Wheel-motor brackets are screwed from below to the ends of a robot's tubular rails, and something inside the tube has to take those screws. The rail is 30 mm square with 2 mm aluminium walls, so it is 26 mm wide inside, with square corners and an open end. Its floor has an 8 mm hole centred 15 mm from that end, ringed by eight holes on a 16 mm circle, 3.4 mm wide on the diagonals. Four M3 screws come up through the diagonal ones, after 2 mm of bracket and the wall; each may pull with 60 N. They are undone every term. Cross bolts in 5 mm sleeves pass through the tube, their axes 13 mm above the inside of the floor. The yearly need is 400.

Loose nuts would have to be held inside the tube, and threads in its own 2 mm wall would have four turns in aluminium. One tapped plate replaces four nuts and can't turn.

I cut it from 3 mm S235: six turns of M3 in steel, which stand repeated use. An M3x8 screw passes 2 + 2 + 3 = 7 mm and shows 1 mm, far below the cross bolts.

The plate is 25.6 mm wide, so it slides into the 26 mm tube with 0.2 mm a side and lines itself up with the holes. It is 30 mm long with its pattern in the middle, so pushing it flush with the rail's end sets it lengthwise too.

The pattern is symmetrical, so either face may lie down and either end may go in first. All eight holes are tapped, but only the four diagonal ones take screws; the others are spare. The laser cuts the outline and the 8 mm hole; the threads are drilled and tapped in a jig, then the plate is zinc-plated.

The part in FreeCAD (millimetres):

```python
"""Nut plate."""

import math

import FreeCAD as App
import Part
from FreeCAD import Vector

TUBE = 30
WALL = 2
ROSE_BORE = 8
ROSE_R = 8
CLEAR = 3.4  # clearance hole for M3
M3 = 3
NUT_PLATE = (TUBE, TUBE - 2 * WALL - 0.4)  # it lies between a rail's walls, flush with its mouth
NUT_PLATE_T = 3


def rosette(points, hole=CLEAR, turn=0):
    """An 8 mm bore ringed by eight screw holes, at each point."""
    holes = []
    for x, y in points:
        holes.append(Part.makeCylinder(ROSE_BORE / 2, NUT_PLATE_T, Vector(x, y, 0)))
        for i in range(8):
            a = math.radians(turn + i * 45)
            centre = Vector(x + ROSE_R * math.cos(a), y + ROSE_R * math.sin(a), 0)
            holes.append(Part.makeCylinder(hole / 2, NUT_PLATE_T, centre))
    return holes


length, width = NUT_PLATE
plate = Part.makeBox(length, width, NUT_PLATE_T, Vector(-length / 2, -width / 2, 0))
corners = [e for e in plate.Edges if e.BoundBox.ZLength > NUT_PLATE_T / 2]
plate = plate.makeFillet(2, corners)
plate = plate.cut(rosette([(0, 0)], M3))

result = plate
Part.show(result)
```
